One gold end piece, 20,000 a year, serves both ends of a barber pole in blown rain: it joins the clear tube to a wall rail, houses mains parts, and takes 64 N down and 50 N sideways on the axis, while the tube keeps both ends parallel. Heights run from its mouth: the tube (168 mm across) ends at 10, that is 10 mm inside, a 128 mm wheel passes through, a plate sits at 45 on 3.5 mm tapping screws at x ±95, y ±22, and a 215.6 mm dome meets it at 65, with a 212.2 mm recess 2.5 mm deep and M4 screws at y ±99.5 in posts ending at 45. The bottom end's dome has a 5 mm drain at its lowest point. The rail's face is at x −156, with M4 screws at y ±9.5, height 24.5, and tapping screws at y ±9.5, height 45; a 7.5 mm cord enters at height 52, a 3.5 mm cable at y 32, height 36.5.

Mains parts inside and a gold skin outside call for flame-retardant ABS, injection moulded and coated. Walls are 3 mm, and 4 mm in the 216 mm band.

The tube butts on a ledge in a 170 mm seat, with 1 mm round it for silicone. The ledge's 152 mm opening passes the wheel.

The arm splits its work. A flat web, 36 × 4 mm at the foot, takes the sideways load: 50 N × 151 mm / 864 mm³ = 9 MPa. A 3.5 mm rib makes it 13 mm deep there, and deeper towards the band, against the downward load.

The mould parts at the web, at height 45, where the plate's bosses also end. A slide behind the foot cores the screw holes and both cable ways.

Nuts for the dome screws press into 6.9 mm hexagons, to stay put when the dome comes off. M4 nuts run from 6.78 to 7 mm across flats, so in a plain hexagon the smallest would have 0.12 mm of play and could drop out at the top end. A crush rib 0.3 mm high on three alternate flats leaves 6.6 mm, 0.18 mm less than that nut. The ribs start 1 mm inside, so that the hexagon lines the nut up first. A tongue 2.5 mm high fits inside the dome's recess. It turns rain away at the top end; at the bottom end the lap faces up and lets some in. That water runs down the dome's wall to the drain, which must stay open.

CAD program (CadQuery, mm):

```python
"""Collar."""

import cadquery as cq
from math import atan2, cos, radians, sin, tan

WALL = 3  # collar and dome
DRAFT = 0.6
SLOPE = tan(radians(DRAFT))
M4_CLEAR = 4.5
NECK_R, NECK_H = 88.5, 14
STEP_R, STEP_ROUND = 93, 4
BAND_R, SHOULDER_R = 108, 16
BAND_WALL = 4
PARTING, SEAM, SEAM_GAP = 45, 65, 0.2
SEAT_R, SEAT_DEPTH, LEDGE_R = 85, 10, 76  # the seat leaves 1 mm round the tube for silicone
TONGUE_R = 105.3
TONGUE_H = 2.5
BOLT_R, WELL_D, WELL_FLOOR = 99.5, 12, 38
NUT_SEAT, NUT_GRIP = 42, 6.9  # hexagon in the well's floor, for M4 nuts of 6.78 to 7 mm across flats
NUT_RIB, NUT_RIB_R, NUT_LEAD = 0.3, 0.5, 1  # crush ribs on three alternate flats hold the smallest nut; they start past a lead
RIM_R = BAND_R - (SEAM - PARTING) * SLOPE
BOSS_X, BOSS_Y, BOSS_D, PILOT_D, PILOT_DEPTH = 95, 22, 7, 2.8, 12  # plate bosses
RAIL_FACE = -156
FOOT_T, FOOT_W, FOOT_FROM, FOOT_TO = 4.5, 40, 18, 60
FOOT_SCREW_Y, FOOT_SCREW_H = 9.5, 24.5
WEB_T, WEB_W, WEB_FLARE, WEB_REACH = 4, 36, 15, 36  # the web's edge leaves the foot, and meets the band, at these angles
RIB_T, RIB_FROM, RIB_SWEEP = 3.5, 32, 120
ARM_BOSS_L = 13  # two screws from inside the rail hold the web itself
CABLE_H, CABLE_HOLE = 52, 10  # through foot and band: mains cord below, lamp feed above
FEED_Y = 32
FEED_H = 36.5
FEED_HOLE = 6
SIDES = (-1, 1)
BOLTS = [(0, s * BOLT_R) for s in SIDES]
BOSSES = [(a * BOSS_X, b * BOSS_Y) for a in SIDES for b in SIDES]


def level(z):
    """Horizontal workplane at height z."""
    return cq.Workplane("XY", origin=(0, 0, z))


def collar_room():
    """The collar's hollow on the dome's side, round its bosses."""
    ledge, top = SEAT_DEPTH + WALL, SEAM + TONGUE_H
    neck, step, band = NECK_R - WALL, STEP_R - WALL, BAND_R - BAND_WALL
    shoulder = PARTING - SHOULDER_R + BAND_WALL
    room = (
        cq.Workplane("XZ")
        .moveTo(band, PARTING)
        .lineTo(band + (top - PARTING) * SLOPE, top)
        .lineTo(0, top)
        .lineTo(0, ledge)
        .lineTo(neck, ledge)
        .lineTo(step, ledge + 2 * WALL)
        .lineTo(step + 0.2, shoulder)
        .lineTo(BAND_R - SHOULDER_R, shoulder)
        .radiusArc((band, PARTING), BAND_WALL - SHOULDER_R)
        .close()
        .revolve(360, (0, 0, 0), (0, 1, 0))
        .faces("<Z").edges().fillet(WALL / 2)
    )
    # Walls of the nut wells and their pockets, and bosses for the plate
    walls = (
        level(WELL_FLOOR + 2)
        .pushPoints(BOLTS).circle(WELL_D / 2 + 2)
        .extrude(shoulder - WELL_FLOOR - 3, taper=-DRAFT)
    )
    wells = level(PARTING).pushPoints(BOLTS).circle(WELL_D / 2).extrude(-SHOULDER_R, taper=-DRAFT)
    bosses = level(PARTING).pushPoints(BOSSES).circle(BOSS_D / 2).extrude(-SHOULDER_R, taper=-DRAFT)
    pilots = level(PARTING).pushPoints(BOSSES).circle(PILOT_D / 2).extrude(-PILOT_DEPTH, taper=DRAFT)
    return room.cut(walls).cut(wells).cut(bosses).union(pilots)


def collar_arm():
    """Flat web, swept rib and foot: moulded with the collar."""
    front = RAIL_FACE + FOOT_T
    rib_l = 1 - front - NECK_R - 2
    rib = (
        level(PARTING)
        .center(front - 1 + rib_l / 2, 0)
        .rect(rib_l, RIB_T)
        .extrude(NECK_H - PARTING, taper=DRAFT)
        .cut(
            cq.Workplane("XZ", origin=(front, 0, RIB_FROM - RIB_SWEEP))
            .circle(RIB_SWEEP)
            .extrude(RIB_T, both=True)
        )
        .edges("not %LINE").fillet(1.2)
    )

    start_x, start_y = front - 1, WEB_W / 2
    root_x = (1.5 - BAND_R) * cos(radians(WEB_REACH))
    root_y = (BAND_R - 1.5) * sin(radians(WEB_REACH))
    chord = cq.Vector(root_x - start_x, root_y - start_y, 0)
    sagitta = chord.Length / 2 * tan((atan2(chord.y, chord.x) - radians(WEB_FLARE)) / 2)
    web = (
        level(PARTING)
        .moveTo(start_x, -start_y)
        .lineTo(start_x, start_y)
        .sagittaArc((root_x, root_y), -sagitta)
        .lineTo(root_x, -root_y)
        .sagittaArc((start_x, -start_y), -sagitta)
        .close()
        .extrude(-WEB_T, taper=2)
        .faces("<Z").edges("not %LINE").fillet(1.5)
    )

    bosses = (  # lie on the web
        cq.Workplane("YZ", origin=(RAIL_FACE + 1, 0, 0))
        .pushPoints([(s * FOOT_SCREW_Y, PARTING) for s in SIDES])
        .circle(BOSS_D / 2)
        .extrude(ARM_BOSS_L + 2)
        .faces(">X").edges().fillet(BOSS_D / 2 - 0.5)
    )

    lower, upper = [
        level(PARTING)
        .center(RAIL_FACE, 0)
        .rect(2 * FOOT_T, FOOT_W)
        .extrude(end - PARTING, taper=DRAFT)
        for end in (FOOT_FROM, FOOT_TO)
    ]
    behind = (
        cq.Workplane("YZ", origin=(RAIL_FACE, 0, 0))
        .rect(4 * FOOT_W, 4 * FOOT_W)
        .extrude(-2 * FOOT_T)
    )
    foot = lower.union(upper).edges("|X").edges("<Z or >Z").fillet(2.5).cut(behind)
    return foot.union(web).union(rib).union(bosses)


def collar_side_holes():
    """All that is cored from behind the foot: screw holes and cable ways."""
    reach = -RAIL_FACE - BOSS_X
    return (
        cq.Workplane("YZ", origin=(RAIL_FACE, 0, 0))
        .pushPoints([(s * FOOT_SCREW_Y, FOOT_SCREW_H) for s in SIDES])
        .circle(M4_CLEAR / 2)
        .extrude(FOOT_T)
        .moveTo(0, CABLE_H)
        .circle(CABLE_HOLE / 2 + 0.5)
        .extrude(reach, taper=DRAFT)
        .moveTo(FEED_Y, FEED_H)
        .circle(FEED_HOLE / 2)
        .extrude(reach + FEED_HOLE)
        .pushPoints([(s * FOOT_SCREW_Y, PARTING) for s in SIDES])
        .circle(PILOT_D / 2 + 0.1)
        .extrude(ARM_BOSS_L, taper=DRAFT)
    )


neck, step = NECK_R + NECK_H * SLOPE, (STEP_R, NECK_H + STEP_ROUND)
shoulder, rim = (STEP_R + 0.2, PARTING - SHOULDER_R), SEAM - SEAM_GAP
collar = (
    cq.Workplane("XZ")
    .moveTo(BAND_R, PARTING)
    .lineTo(RIM_R, rim)
    .lineTo(TONGUE_R, rim)
    .lineTo(TONGUE_R - 0.1, SEAM + TONGUE_H)
    .lineTo(LEDGE_R, SEAM + TONGUE_H)
    .lineTo(LEDGE_R, SEAT_DEPTH)
    .lineTo(SEAT_R - 0.2, SEAT_DEPTH)
    .lineTo(SEAT_R, 0)
    .lineTo(NECK_R, 0)
    .lineTo(neck, NECK_H)
    .radiusArc(step, -STEP_ROUND - 1)
    .lineTo(*shoulder)
    .radiusArc((BAND_R, PARTING), -SHOULDER_R - 0.5)
    .close()
    .revolve(360, (0, 0, 0), (0, 1, 0))
    .faces("<Z").edges().chamfer(0.6)
)
collar = collar.union(collar_arm()).cut(collar_room())

wells = level(NECK_H).pushPoints(BOLTS).circle(WELL_D / 2 + 0.2).extrude(WELL_FLOOR - NECK_H, taper=DRAFT)
nuts = level(WELL_FLOOR).pushPoints(BOLTS).polygon(6, NUT_GRIP / cos(radians(30))).extrude(NUT_SEAT - WELL_FLOOR)
rib_at = NUT_GRIP / 2 - NUT_RIB + NUT_RIB_R  # round ribs, sunk in the flats
ribs = (
    level(WELL_FLOOR + NUT_LEAD)
    .pushPoints([(x + rib_at * cos(radians(a)), y + rib_at * sin(radians(a))) for x, y in BOLTS for a in (30, 150, 270)])
    .circle(NUT_RIB_R)
    .extrude(NUT_SEAT - WELL_FLOOR - NUT_LEAD)
)
nuts = nuts.cut(ribs)
bolts = level(NUT_SEAT).pushPoints(BOLTS).circle(M4_CLEAR / 2).extrude(WALL)
collar = collar.cut(wells).cut(nuts).cut(bolts).cut(collar_side_holes())

result = collar
```
